- Seals the gap between a metal port housing and a card's end plate against radio noise; it must conduct from one to the other all round.
- Datum: the housing nose's midline, and z up from its underside. The nose is 38.6 mm wide and 7.6 mm high, and passes through the ring.
- Housing side: a collar 41 mm wide, from z −1.5 to 9.0.
- End plate side: a flat plate with a window 39.2 mm wide, from z −0.4 to 7.9. Air holes start as near as 0.6 mm from the window's edge.
- Gap between the two faces: 0.94 mm at z 0, growing to 1.10 mm at z 9.
- The end plate is changed now and then with a screwdriver; the seal must stay on the housing.
- Indoor air, 0 to 55 °C. 50,000 a year.

The gap varies by 0.16 mm, so a soft ring suits it better than metal fingers. I take conductive foam with a conductive adhesive back, cut with a steel-rule die. The adhesive holds it to the collar when the plate comes off.

At 1.5 mm thick, the foam is squeezed by 37 % at the nose's underside and 27 % at the collar's top, so it presses all round.

The opening matches the nose, 38.6 × 7.6 mm, and the band is 1.5 mm wide. That laps the plate by 1.1 mm below the window and 1.2 mm elsewhere. The price is that the band covers up to 0.6 mm of the nearest air holes and stands a little beyond the collar at the sides. A narrower band would be harder to cut and place.

The model, in FreeCAD:

```python
"""Cage gasket, drawn flat about its centre.

x runs across the nose and y up it, with y 0 at the brief's z 3.8; z runs from the end plate to the collar.
"""

import FreeCAD as App
import Part
from FreeCAD import Vector

CAGE_W = 38.6
CAGE_H = 7.6
GASKET_T, GASKET_BAND = 1.5, 1.5  # stuck to the collar, and squeezed by a third between it and the bracket

outer_w = CAGE_W + 2 * GASKET_BAND
outer_h = CAGE_H + 2 * GASKET_BAND

outer = Part.makeBox(outer_w, outer_h, GASKET_T, Vector(-outer_w / 2, -outer_h / 2, 0))
corners = [e for e in outer.Edges if abs(e.tangentAt(e.FirstParameter).z) > 0.9]
outer = outer.makeFillet(GASKET_BAND, corners)

opening = Part.makeBox(CAGE_W, CAGE_H, GASKET_T, Vector(-CAGE_W / 2, -CAGE_H / 2, 0))

result = outer.cut(opening)
Part.show(result)
```
